The front edges of a small drone's two upright side plates take the scrapes in a crash. We need a guard for them, the same piece left and right, 600 a year.

Seen from the side, with y rearward and z up, the plate's edge runs through (−16.5, 60.5), (−34, 41.5) and (−30, 24). The guard lies against the plate's inner face, where M2 threads 4 mm deep wait at (−10, 53) and (−21.5, 43.5). It should stand at least 5 mm proud along the upper slope.

Between the plate and the next part inboard there are 3.2 mm up to z 39, and 7 mm above that. A deck begins at y −21, between z 22 and 25; stay ahead of it. There is no flight load, only knocks, sun and wet grass. It is in plain sight, so it should look finished.

A guard that is hit and scraped should flex and spring back, so it is polycarbonate. The sheet must be a UV-stabilised grade, as the plain one yellows and turns brittle in the sun. At 3 mm it fills the gap beside the plate and leaves 0.2 mm to the next part.

The outline follows the plate's edge and stands 7.4 to 8.5 mm in front of it along the upper slope. It narrows toward the lower end and passes ahead of the deck. Both screws sit well behind the exposed edge, in plain 2.2 mm holes. They also sit above z 39, where the guard and a 1.3 mm button head take 4.3 of the 7 mm.

Because the holes aren't countersunk and both faces have the same 0.5 mm bevel, one piece serves either side. The bevel also removes the sharp edge from which a crack could start. Routing from sheet needs no tool of its own; the second face is bevelled after turning the piece over.

The model, in CadQuery:

```python
"""Edge strip, drawn flat: x is rearward and y is up (the brief's y and z), and z runs through the thickness."""

import cadquery as cq

M2_CLEAR = 2.2
STRIP_T, STRIP_BEVEL = 3, 0.5
STRIP_OUTLINE = [(-2.5, 63), (-20, 67.5), (-42, 45.5), (-31, 20), (-22, 22), (-18.5, 37.5, 3), (-13, 45, 3), (-4, 50), (-0.5, 57)]
STRIP_SCREWS = [(-10, 53), (-21.5, 43.5)]


def outline(corners, radius=0):
    """A closed outline through the corners, each rounded by its own radius or by the common one."""
    points = [c[:2] for c in corners]
    shape = cq.Sketch().polygon(points + points[:1])
    for c in corners:
        if r := c[2] if len(c) > 2 else radius:
            shape = shape.reset().vertices(cq.selectors.NearestToPointSelector((*c[:2], 0))).fillet(r)
    return shape.reset()


strip = (
    cq.Workplane("XY")
    .placeSketch(outline(STRIP_OUTLINE, 1))
    .extrude(STRIP_T)
    .faces("|Z")
    .edges()
    .chamfer(STRIP_BEVEL)
    .faces(">Z")
    .workplane(origin=(0, 0, 0))
    .pushPoints(STRIP_SCREWS)
    .hole(M2_CLEAR)
)

result = strip
```
